- Closes the underside of a quadcopter's hollow rotor arm and carries the rotor's lower bearing.
- Datum: x along the arm from its pivot, z up from the ground, mm.
- Arm shell above: seam z 6.8, wall 1.1. Half width 5.5 to x 16.2, then 5.2; radius 6.3 round the rotor axis at x 44.5. Screws 1.4 x 5 from below at x 13.8 and 51.1.
- Motor: 7 diameter, x 19 to 39, axis z 8.3. It runs hot, and the propeller blows down through the shell.
- Bronze bush 1.5 x 3 x 1.5 on the rotor axis, z 3.5 to 5. Load about 0.6 N sideways and 0.4 N down. The shaft's end needs oil.
- Gear above the bush: 9.1 diameter, underside z 5.34; its 3 mm foot stands on the bush at z 5. No grit or screw debris may reach it.
- Landing feet reach z 0; stay above z 1.5.
- 400,000 a year, assembled by hand.

The cover is a shallow ABS tray with 1.1 mm walls, injection moulded and parted at the seam. It matches the arm's outline and reaches down to z 3.4.

Two cradles, bored 6.91 mm for the 7 mm can, grip the motor when the screws close. A stop stands 0.05 mm behind it. Eight slots under the motor let the propeller's air out past the can.

The bush presses into a 2.95 mm seat. Its boss reaches down to z 2.4, which leaves a 1.1 mm floor under the bush, with a 1.9 mm hole for oil. Toward the tip, a wall hollowed to 4.75 mm radius stands 0.2 mm clear of the gear's rim. It is 0.4 mm thick at its thinnest and parts the gear from the tip screw's well.

Grit can enter by the slots. A front cradle that ended at the seam would let it pass to the gear on both sides of the can, where a gap 0.6 to 0.9 mm wide would be open up to the shell's own cradle at z 8.3. So the front cradle has a 1.1 mm thick cheek on each side, which rises to z 8.25 and fills this gap to within 0.05 mm of the can, the shell's wall and the shell's cradle. Only finer dust can pass.

The shell's four 0.7 mm vents over the gear still let grit in from above, and the cover can't stop that. The shell's designer is asked to close all four; until then the gear isn't kept from grit.

Screw heads sit in 2.9 mm wells under 1 mm of plastic. Two lugs at the root rise 0.8 mm inside the arm's walls and place the cover's root sideways before the screws go in; the rotor's shaft in the bush places the tip.

CAD program (CadQuery, mm):

```python
"""Arm cover."""

import math
import cadquery as cq

ARM_WALL = 1.1
DRAFT = 1.0
LEAD_IN = 0.3
SMALL_CLEAR = 1.55
SMALL_WELL = 2.9
ARM_L = 44.5
ARM_Z0 = 3.4
ARM_SEAM = 6.8
ROOT_HALF, TUBE_HALF, HOUSING_R, TRAY_R = 5.5, 5.2, 6.3, 2.6
ROOT_ROWS = [(0, 0.8), (6, 0.8), (8.5, 1.8), (11, 4.0), (13, 5.2), (16.2, 5.2)]  # arm shell above: x, radius of its shoulders; the cover uses only the last x
SLOT_X, SLOT_PITCH, SLOT_COUNT, SLOT_W, SLOT_IN, SLOT_OUT = 18.7, 3.35, 5, 1.5, 0.8, 3.8
ROOT_SCREW_X = 13.8
TIP_SCREW_X = ARM_L + 6.6
TIP_BOSS_D = 3.8
TIP_FOOT_D = 4.7
ARM_SCREW_Z = ARM_SEAM - 1
MOTOR_D = 7
MOTOR_L = 20
MOTOR_GRIP = 0.09
MOTOR_X, MOTOR_Z = ARM_L - 5.5, 8.3  # front face and axis
CRADLES = (SLOT_X + 1.5 * SLOT_PITCH, MOTOR_X - 3.5)
CROWN_OUT = 4.55
CROWN_CLEAR = 0.2
LOWER_BUSH = (1.5, 3, 1.5)
LOWER_BUSH_Z = 3.5
BUSH_GRIP = 0.05


def tan(angle):
    return math.tan(math.radians(angle))


def block(xs, ys, z0, z1):
    (x0, x1), (y0, y1) = sorted(xs), sorted(ys)
    return cq.Workplane("XY", origin=(x0, y0, z0)).box(x1 - x0, y1 - y0, z1 - z0, centered=False)


def about(middle, width):
    return middle - width / 2, middle + width / 2


def post(at, d, z0, z1):
    """A boss or core pin of diameter d."""
    return cq.Workplane("XY", origin=(*at, z0)).circle(d / 2).extrude(z1 - z0)


def rod(x, d, length):
    """A cylinder on the motor's axis."""
    return cq.Workplane("YZ", origin=(x, 0, MOTOR_Z)).circle(d / 2).extrude(length)


def tray_body(depth=0.0):
    step, low, high = ROOT_ROWS[-1][0] - depth, ARM_Z0 + depth, ARM_SEAM + depth
    half, side, radius = ROOT_HALF - depth, TUBE_HALF - depth, TRAY_R - depth
    root = (
        cq.Workplane("XY", origin=(0, 0, low))
        .moveTo(step, -half)
        .lineTo(step, half)
        .lineTo(0, half)
        .threePointArc((-half, 0), (0, -half))
        .close()
        .extrude(high - low)
        .edges("<Z and (not >X)")
        .fillet(radius)
    )
    tube = block((step, ARM_L), (-side, side), low, high).edges("|X and <Z").fillet(radius)
    housing = post((ARM_L, 0), 2 * (HOUSING_R - depth), low, high).faces("<Z").edges().fillet(radius)
    return root.union(tube).union(housing)


def motor_seat():
    """For a 7 x 20 coreless motor, which the cover's screws clamp in it."""
    return rod(MOTOR_X - MOTOR_L - 0.05, MOTOR_D - MOTOR_GRIP, MOTOR_L + 0.1)


def make_arm_cover():
    rotor, root_screw, tip_screw = (ARM_L, 0), (ROOT_SCREW_X, 0), (TIP_SCREW_X, 0)
    floor, foot = ARM_Z0 + ARM_WALL / 2, LOWER_BUSH_Z - ARM_WALL
    mid_wall = tray_body(ARM_WALL / 2)

    tip_high = ARM_SEAM - (ARM_Z0 + 1.2)
    tip_foot = cq.Solid.makeCone(
        TIP_FOOT_D / 2,
        TIP_FOOT_D / 2 - tip_high * tan(DRAFT),
        tip_high,
        cq.Vector(*tip_screw, ARM_SEAM),
        cq.Vector(0, 0, -1),
    )
    cover = tray_body().union(cq.Workplane(obj=tip_foot)).cut(tray_body(ARM_WALL))

    # Motor cradles and rear stop, screw well, bush seat and locating lugs
    inside = [block(about(x, ARM_WALL), (-6, 6), floor, ARM_SEAM) for x in CRADLES]
    inside.append(block((MOTOR_X - MOTOR_L - 0.05 - ARM_WALL, MOTOR_X - MOTOR_L - 0.05), (-6, 6), floor, ARM_SEAM - 0.4))
    # Wall between the crown gear and the well of the tip's screw
    inside.append(
        block((ARM_L, TIP_SCREW_X), about(0, TIP_BOSS_D), floor, ARM_SEAM)
        .cut(post(rotor, 2 * (CROWN_OUT + CROWN_CLEAR), floor, ARM_SEAM))
    )
    for feature in inside:
        cover = cover.union(feature.intersect(mid_wall).cut(motor_seat()))
    cover = cover.union(post(root_screw, SMALL_WELL + 2 * ARM_WALL, floor, ARM_SEAM))
    bush_top = LOWER_BUSH_Z + LOWER_BUSH[2] - 0.1
    cover = cover.union(post(rotor, LOWER_BUSH[1] + 2 * ARM_WALL, foot, bush_top))
    lug_in = ROOT_HALF - 2 * ARM_WALL - 0.06
    for s in (1, -1):
        cover = cover.union(block((4, 7), (s * lug_in, s * ROOT_HALF), floor, ARM_SEAM).intersect(mid_wall))
        cover = cover.union(block((4, 7), (s * lug_in, s * (ROOT_HALF - ARM_WALL - 0.06)), ARM_SEAM, ARM_SEAM + 0.8))

    # Cheeks of the front cradle: fill the gap beside the can up to the shell's cradle and keep grit from the gear
    cheeks = (
        cq.Workplane("XY", origin=(CRADLES[1], 0, ARM_SEAM))
        .rect(ARM_WALL, 2 * (TUBE_HALF - ARM_WALL - 0.06))
        .extrude(MOTOR_Z - 0.05 - ARM_SEAM, taper=DRAFT)
        .cut(rod(MOTOR_X - MOTOR_L, MOTOR_D + 0.1, MOTOR_L))
    )
    cover = cover.union(cheeks)

    # Bush seat with a lead-in chamfer at its mouth
    bush_r = (LOWER_BUSH[1] - BUSH_GRIP) / 2
    bush_seat = (
        cq.Workplane("XZ", origin=(ARM_L, 0, 0))
        .polyline([
            (0, LOWER_BUSH_Z),
            (bush_r, LOWER_BUSH_Z),
            (bush_r, bush_top - LEAD_IN),
            (bush_r + LEAD_IN, bush_top),
            (0, bush_top),
        ])
        .close()
        .revolve(360, (0, 0, 0), (0, 1, 0))
    )
    cover = cover.cut(bush_seat)
    for at in (root_screw, tip_screw):
        cover = cover.cut(post(at, SMALL_WELL, 0, ARM_SCREW_Z)).cut(post(at, SMALL_CLEAR, 0, ARM_SEAM))

    # The shaft's tip runs over an oil hole, and the propeller's wash leaves by slots under the motor
    cover = cover.cut(post(rotor, LOWER_BUSH[0] + 0.4, 0, ARM_SEAM))
    slots = (
        cq.Workplane("XY", origin=(0, 0, ARM_Z0))
        .pushPoints([(SLOT_X + k * SLOT_PITCH, s * (SLOT_IN + SLOT_OUT) / 2) for k in range(1, SLOT_COUNT) for s in (1, -1)])
        .slot2D(SLOT_OUT - SLOT_IN, SLOT_W, 90)
        .extrude(TRAY_R)
    )
    return cover.cut(slots)


result = make_arm_cover()
```
